When a bicycle wheel is put back by hand, its tyre must slide between the brake's two pads and not catch on the end of a pad holder; this part leads it in, one on each side, 400,000 a year. It is clamped between the brake arm, which reaches 10.5 mm to either side of the stud along the rim, and a pad holder 14 mm wide that reaches 22.5 mm to either side. The M6 stud has a 6.1 mm square neck (corners 0.75 mm) that comes 1.3 mm out of the holder toward the arm. The tyre pushes with some 30 N by hand; there is room for 30 mm along the rim from the stud and 20 mm outward from the arm's seat, and the part is in view and gets wet.

A bent strip does this job. DC01 sheet of 1.5 mm is soft enough to fold tightly, stamps cheaply and takes chrome.

The strip is as wide as the holder, 14 mm, and lies flat under it. Its outward bend starts 1 mm short of the holder's end and reaches 2.5 mm past it, so the tyre meets a smooth curve before the steel end. The bend turns 100° on an inside radius of 2 mm, more than one thickness, so the sheet doesn't crack.

The tab beyond it is 14 mm long and 17 mm wide, with 8 mm corners that can't cut a tyre. At 30 N on its tip the bend carries 30 × 17 / 5.25 mm³ = 97 MPa, below the yield of the sheet. A dart pressed into the bend stiffens it further against knocks.

A 6.4 mm square hole fits over the stud's neck, so the guide can't turn out of line with the holder. The tail ends in a round, 8 mm behind the stud.

The part in FreeCAD (millimetres):

```python
"""Wheel guide. A strip whose rounded tab is bent outward, with a stiffening dart in the bend."""

import math

import FreeCAD as App
import Part
from FreeCAD import Vector

M6_HOLE = 6.4
NECK_R = 0.75
HOLDER_W = 14
GUIDE_T, GUIDE_TAIL, GUIDE_L, CURL_R, CURL = 1.5, 8, 21.5, 2, 100
TAB_L, TAB_W, TAB_R, DART_R, DART_DEEP = 14, 17, 8, 1.2, 1.2


def bend_point(radius, angle):
    """The x and z of a point on the bend, this far round from the strip."""
    a = math.radians(angle)
    return GUIDE_L + radius * math.sin(a), -CURL_R + radius * math.cos(a)


def guide_former(grow, over=0):
    """All that lies inside a wheel guide's bend, up to this far into the strip, and with its dart; both ends run on by over."""
    curl = math.radians(CURL)
    mid_x, mid_z = bend_point(CURL_R + grow, CURL / 2)
    end_x, end_z = bend_point(CURL_R + grow, CURL)
    bend_start = Vector(GUIDE_L, -TAB_W, grow)
    bend_end = Vector(end_x, -TAB_W, end_z)
    bend = Part.Arc(bend_start, Vector(mid_x, -TAB_W, mid_z), bend_end).toShape()
    sides = Part.makePolygon([
        bend_end,
        Vector(end_x + (TAB_L + over) * math.cos(curl), -TAB_W, end_z - (TAB_L + over) * math.sin(curl)),
        Vector(-GUIDE_TAIL - over, -TAB_W, -2 * TAB_L - over),
        Vector(-GUIDE_TAIL - over, -TAB_W, grow),
        bend_start,
    ])
    former = Part.Face(Part.Wire([bend] + sides.Edges)).extrude(Vector(0, 2 * TAB_W, 0))

    x, z = bend_point(CURL_R + GUIDE_T + DART_R - DART_DEEP, CURL / 2)
    dart = Part.makeCylinder(DART_R + GUIDE_T - grow, 2 * TAB_L, Vector(0, 0, -TAB_L))
    dart.Placement = App.Placement(Vector(x, 0, z), App.Rotation(Vector(0, 1, 0), CURL / 2 - 90))
    return former.cut(dart)


def upright_edges(block):
    """The edges of a block that run along z."""
    return [e for e in block.Edges if abs(e.tangentAt(e.FirstParameter).z) > 0.99]


outside, inside = guide_former(GUIDE_T, 2), guide_former(0, 2)
tab = App.Placement(Vector(GUIDE_L, 0, -CURL_R), App.Rotation(Vector(0, 1, 0), CURL))

block_h = 2 * GUIDE_T + CURL_R
tail_x = HOLDER_W / 2 - GUIDE_TAIL
strip = Part.makeBox(
    GUIDE_L + HOLDER_W, HOLDER_W, 2 * block_h, Vector(tail_x, -HOLDER_W / 2, -block_h)
).fuse(Part.makeCylinder(HOLDER_W / 2, 2 * block_h, Vector(tail_x, 0, -block_h)))

blade_block = Part.makeBox(TAB_L, TAB_W, block_h, Vector(0, -TAB_W / 2, 0))
tip_edges = [e for e in upright_edges(blade_block) if e.CenterOfMass.x > TAB_L - 0.01]
blade_block = blade_block.makeFillet(TAB_R, tip_edges)
root_edges = [e for e in upright_edges(blade_block) if e.CenterOfMass.x < 0.01]
blade_block = blade_block.makeFillet((TAB_W - HOLDER_W) / 2 - 0.1, root_edges)
blade_block.Placement = tab

neck_hole = Part.makeBox(M6_HOLE, M6_HOLE, GUIDE_T, Vector(-M6_HOLE / 2, -M6_HOLE / 2, 0))
neck_hole = neck_hole.makeFillet(NECK_R, upright_edges(neck_hole))

result = strip.fuse(blade_block).common(outside).cut(inside).cut(neck_hole).removeSplitter()
Part.show(result)
```
